A terminal pin in an oil-filled capacitor must be joined to the element below it, without straining the pin. Datum: the pin's axis, at the underside of its head.

- Upper joint: soldered to the pin's flat head, 7 mm diameter.
- Lower joint: soldered to a metal face 16.6 mm below, through a window of 22 x 15 mm centred 33.5 mm to one side.
- The window is in a plate that lies 11.6 to 13.6 mm below the datum. Resistors reach up to 10 mm below it.
- The pin can turn 4° either way when its terminal nut is tightened. Its thinnest place yields at 0.10 N m.
- Carries 20 A, for long periods 27 A, in oil.
- Keep 6 mm from equal conductors 24 mm to either side.
- Needed: 36,000 a year.

Current asks for copper section, and the pin asks for softness. Foil gives both. At 16 x 0.3 mm the section is 4.8 mm², or 4.2 A/mm² at 20 A. A strip of 8 x 0.6 mm would carry the same current but be four times as stiff, because stiffness goes with width times thickness cubed.

The foil does not go straight to the window. From the head it first runs 6 mm back past the axis, drops 8 mm, and only then runs forward above the resistors. This slack loop yields as the pin turns. I estimate that 0.07 N m reaches the pin, which needs a test.

At 29 mm from the axis the foil drops through the window and ends in a 9 mm foot on the metal face. The 16 mm width leaves 8 mm to the neighbours. It is blanked and bent on a multi-slide, with inside radii of one thickness.

The model, in FreeCAD:

```python
"""Tab. Soft foil with a slack loop: it follows the pin's turn with an estimated 0.07 N m, less than the pin's thinnest place yields at."""

import FreeCAD as App
import Part
from FreeCAD import Vector

CELL_H = 203
CAN_T = 0.6
PANEL_DEPTH = 3
PANEL_Z = CELL_H - PANEL_DEPTH
INSULATOR_T = 1
PIN_HEAD_H = 1.2
BRIDGE_H = 15
TAB_T, TAB_W, TAB_FROM, TAB_LOOP, TAB_DROP, TAB_STEP, TAB_TO = 0.3, 16, 5, -6, 8, 29, 38
UNDER_LID = PANEL_Z - CAN_T
INSULATOR_Z = UNDER_LID - INSULATOR_T
BRIDGE_Z = INSULATOR_Z - BRIDGE_H
PAD_T = 2
ELEMENT_H = 158
CORE_END = 3
CAP_T = 2
ELEMENT_Z = CAN_T + PAD_T + CAP_T + CORE_END
PACK_TOP = ELEMENT_Z + ELEMENT_H
TAB_H = BRIDGE_Z - PIN_HEAD_H - PACK_TOP


def bent_section(thickness, *corners):
    """A strip's section in the YZ plane, bent with an inside radius of one thickness."""
    points = [Vector(0, y, z) for y, z in corners]
    bend = 1.5 * thickness

    def left(direction):
        return Vector(1, 0, 0).cross(direction) * (thickness / 2)

    # up the left side of the strip, then back along the other; all bends are square
    pen = points[0] - left((points[1] - points[0]).normalize())
    edges = []
    for path in (points, points[::-1]):
        ways = [(b - a).normalize() for a, b in zip(path, path[1:])]
        start = path[0] + left(ways[0])
        edges.append(Part.LineSegment(pen, start).toShape())
        pen = start
        for corner, a, b in zip(path[1:-1], ways, ways[1:]):
            centre = corner + (b - a) * bend
            start = corner - a * bend + left(a)
            end = corner + b * bend + left(b)
            middle = centre + (a - b).normalize() * start.distanceToPoint(centre)
            edges.append(Part.LineSegment(pen, start).toShape())
            edges.append(Part.Arc(start, middle, end).toShape())
            pen = end
        end = path[-1] + left(ways[-1])
        edges.append(Part.LineSegment(pen, end).toShape())
        pen = end
    return Part.Face(Part.Wire(edges))


top, foot = -TAB_T / 2, TAB_T / 2 - TAB_H
section = bent_section(TAB_T, (TAB_FROM, top), (TAB_LOOP, top), (TAB_LOOP, top - TAB_DROP), (TAB_STEP, top - TAB_DROP),
                       (TAB_STEP, foot), (TAB_TO, foot))
tab = section.translated(Vector(-TAB_W / 2, 0, 0)).extrude(Vector(TAB_W, 0, 0))

result = tab
Part.show(result)
```
